- An upright beside a machine's corner window. It backs the window pane's free edge, and a sliding door shuts against it.
- Datum across: the pane's inner face. The pane's last 5 mm must be kept from moving inward.
- A 2 mm frame flange lies behind the post and covers it from the datum to 26 mm inward. Five clearance holes for M5 × 10 screws run up it, 14 mm inward, at 280 mm pitch about mid-height.
- The door's seal is 12 mm wide and is glued on the post's rear face, 48 to 60 mm inward.
- Two sills limit the height to 1,372 mm.
- Load: the squeeze of a soft foam seal, and a hand pushing on the pane.
- Grinding dust.
- Needed: 60 a year.

One flat bar can do both jobs if it reaches from the pane to the far side of the seal, so it is 60 mm wide. Its edge stands against the pane, and its rear face carries the seal beyond the frame's flange.

The thickness follows from the screws. An M5 × 10 passes 2 mm of flange and has 8 mm left, so 8 mm of S235 takes all of it in a through thread, and nothing stands out at the front. The same 8 mm gives the edge enough width to cover the pane's last 5 mm.

The post is 1,368 mm long, which leaves 2 mm at each sill for fitting. It is laser cut, tapped and powder coated. Being screwed, it comes off when the pane has to be changed.

The part in CadQuery (millimetres):

```python
"""Closing post. Its origin is the middle of its rear face: x points outward to the pane, whose inner face is at x = 30, y points up and z to the front."""

import cadquery as cq

SKIN = 2  # sheet of the cabin
PANE = 8  # the guard's polycarbonate has to hold a part thrown at belt speed, 440 J
RIGHT = 1100
SILL = 572
FASCIA = 1944
WINDOW_IN = 8
CLOSING_POST = (60, 8)
CLOSING_SCREW_X = 1068


def spread(first, last, count):
    return [first + k * (last - first) / (count - 1) for k in range(count)]


CLOSING_POST_AT = (RIGHT - WINDOW_IN - SKIN - PANE - CLOSING_POST[0] / 2, (SILL + FASCIA) / 2)
CLOSING_SCREWS = [
    (CLOSING_SCREW_X - CLOSING_POST_AT[0], z - CLOSING_POST_AT[1])
    for z in spread(SILL + 126, FASCIA - 126, 5)
]

post = (
    cq.Workplane("XY")
    .box(CLOSING_POST[0], FASCIA - SILL - 2 * SKIN, CLOSING_POST[1], centered=(True, True, False))
    .faces(">Z")
    .workplane(origin=(0, 0, 0))
    .pushPoints(CLOSING_SCREWS)
    .hole(5)
)

result = post
```
